- Carries a work table on four guide blocks that run beneath a fixed cover.
- Datum: middle of the blocks' top faces; x along travel, y across, z up, in mm.
- Guide blocks, 32 wide, at (±34, ±30); M3 threads 20 × 25 apart in each.
- The cover is ±69 wide. Along its edges only a gap from z = −1.5 to 9 is open.
- Table underside at z = 26, held by four M5 screws at (±39, ±76.5).
- Belt clamp below: top face at z = 3, within x ±12 and y 4 to 20, M3 threads at (±7, 7). It must be located; pull 81 N.
- Sensor flag: M3 at (37, −33) and (47, −33).
- Bumpers at y ±20, z = 5.5, stand at x = ±56 when travel ends.
- Load: 100 N of fixture and work plus 50 N of tool pressure, possibly all on one side.
- Quantity: two a machine, 120 a year.

The table sits above a cover that can't be cut, so its load must go out sideways and then up. The saddle's 8 mm web runs on as wings through the 10.5 mm gap, with 1.5 mm free below and 1 mm above. Outside the cover, cheeks rise to the table.

The wings are the part to check. If all 150 N lands on one cheek, it acts 30.5 mm outside the guide block. In a section 110 × 8 mm that is 4 MPa, and the wing bends about 0.004 mm. Thicker wings would only use up the gap.

The cheeks are 12 mm thick, which leaves 3.5 mm of metal on each side of an M5 thread, and start 1.5 mm outside the cover.

It is milled from one piece of 6061, so both cheek tops can be finished level. A pocket 3 mm deep places the belt clamp, and its screws are reached from above.

CAD program (CadQuery, mm):

```python
"""Y saddle. Its wings pass under the cover's skirts, and its cheeks carry the table.

z = 0 is the seat of the guide rails, 16 below the blocks' top faces."""

import cadquery as cq

FLOOR_T = 6
RAIL_Y = 30
BLOCK_H = 16
BLOCK_HOLES = (20, 25)
SADDLE_L, SADDLE_T, BLOCK_X = 110, 8, 34
JAW_L = 24
JAW_Z = (0.6, 19)
JAW_Y = 7
JAW_PITCH = 14
SENSOR_Y = -33
FLAG_HOLES = (-18, -8)
SADDLE_TOP = BLOCK_H + SADDLE_T
TABLE_T = 10
TABLE_TOP = 58
TABLE_SCREWS = (153, 78)
Y_CHEEK_TOP = TABLE_TOP - TABLE_T - FLOOR_T
CLEAR = {3: 3.4, 4: 4.5, 5: 5.5, 6: 6.6, 8: 9}
COUNTERBORE = {3: (6.5, 3.4), 4: (8, 4.4), 5: (9.5, 5.4), 6: (11, 6.4), 8: (14, 8.6)}


def pair(v):
    return (-v, v)


def grid(dx, dy, x=0, y=0):
    """The four corners of a rectangle."""
    return [(x + i, y + j) for i in pair(dx / 2) for j in pair(dy / 2)]


def mirrored(half):
    """The corners of a section that is symmetric about u = 0."""
    return half + [(-u, v) for u, v in half[::-1]]


SADDLE_HOLES = [p for x in pair(BLOCK_X) for y in pair(RAIL_Y) for p in grid(*BLOCK_HOLES, x, y)]


def saddle_section(inner, outer, top):
    return mirrored([(outer, BLOCK_H), (outer, top), (inner, top), (inner, SADDLE_TOP)])


JAW_HOLES = [(x, JAW_Y) for x in pair(JAW_PITCH / 2)]


def jaw_seat():
    """A pocket under the saddle that places the belt clamp."""
    return (
        cq.Workplane("XY", origin=(0, 12, BLOCK_H))
        .rect(JAW_L + 0.2, 24)
        .extrude(JAW_Z[1] - BLOCK_H)
        .edges("|Z")
        .fillet(3)
    )


y = TABLE_SCREWS[0] / 2
saddle = (
    cq.Workplane("YZ")
    .polyline(saddle_section(y - 6, y + 6, Y_CHEEK_TOP))
    .close()
    .extrude(SADDLE_L / 2, both=True)
    .cut(jaw_seat())
    .copyWorkplane(cq.Workplane("XY", origin=(0, 0, SADDLE_TOP)))
    .pushPoints(SADDLE_HOLES)
    .cboreHole(CLEAR[3], *COUNTERBORE[3], depth=SADDLE_T)
    .pushPoints([(SADDLE_L / 2 + x, SENSOR_Y) for x in FLAG_HOLES])
    .hole(3, SADDLE_T)
    .pushPoints(JAW_HOLES)
    .hole(CLEAR[3], SADDLE_T)
    .copyWorkplane(cq.Workplane("XY", origin=(0, 0, Y_CHEEK_TOP)))
    .pushPoints(grid(*TABLE_SCREWS[::-1]))
    .hole(5, 15)
)

result = saddle
```
